Between the middle of a rover's axle and each steered wheel runs a hollow arm that carries the wheel's load and also its leads. Its ends sit in two aluminium flanges with 78 mm sockets, 3 mm deep, whose floors are 266 mm apart, and M8 screw heads round each socket begin 43.5 mm from the axis. Bending reaches 240 N m at the inner end, with 70 N m of twist; two leads with 12 mm plugs leave upward 27 mm from the outer end, through a grommet for a 16 mm hole and a 5 mm wall, and eight arms are built a year.

A welded joint at each end suits a tube of 6061 aluminium. Welding roughly halves the alloy's strength nearby, so I check the thin end at the weld. With 77.8 mm outside and 72 mm inside, 240 N m gives about 20 MPa, which leaves plenty even there.

The part is turned from thick tube to 266 mm length. From 136 mm on, the outside grows to 82 mm, so the wall is 5 mm where the 16 mm lead hole breaks through. That suits the grommet and makes up for the metal the hole removes. The hole goes through the upper wall only, 239 mm from the inner end.

Before the outer end the diameter drops back to 77.8 mm, so that it enters the flange and leaves the weld and the screw heads their room.

CAD program (FreeCAD, mm):

```python
"""Axle tube: z runs outward from the inner end, and -x points up."""

import FreeCAD as App
import Part
from FreeCAD import Vector

HOUSING_END, TUBE_STEP, TUBE_END = 59, 202, 339
TUBE_D, SLEEVE_D, TUBE_BORE, TUBE_SOCKET = 78, 82, 72, 3
FLANGE_T = 10
DUCT_HOLE = 16
WIRE_HOLE_AT = 305


def turned(*points):
    """Half section of a round piece: (diameter, z), or (diameter, z, chamfer)."""
    spots, outline = [Vector(p[0] / 2, 0, p[1]) for p in points], []
    for k, (spot, point) in enumerate(zip(spots, points)):
        beside = spots[k - 1], spots[(k + 1) % len(spots)]
        outline += [spot + (other - spot).normalize() * point[2] for other in beside] if len(point) > 2 else [spot]
    return Part.Face(Part.makePolygon(outline + outline[:1]))


TUBE_L = TUBE_END - HOUSING_END - 2 * (FLANGE_T - TUBE_SOCKET)
TUBE_START = HOUSING_END + FLANGE_T - TUBE_SOCKET
TUBE_WIRE = Vector(-SLEEVE_D / 2, 0, WIRE_HOLE_AT - TUBE_START)

step, plug, groove = TUBE_STEP - TUBE_START, TUBE_D - 0.2, TUBE_L - TUBE_SOCKET - 3
section = turned((TUBE_BORE, 0), (plug, 0, 0.5), (plug, step), (SLEEVE_D, step, 0.5), (SLEEVE_D, groove - 2), (plug, groove), (plug, TUBE_L, 0.5), (TUBE_BORE, TUBE_L))
p = section.revolve(Vector(0, 0, 0), Vector(0, 0, 1), 360)
p = p.cut(Part.makeCylinder(DUCT_HOLE / 2, 8, TUBE_WIRE, Vector(1, 0, 0)))

result = p
Part.show(result)
```
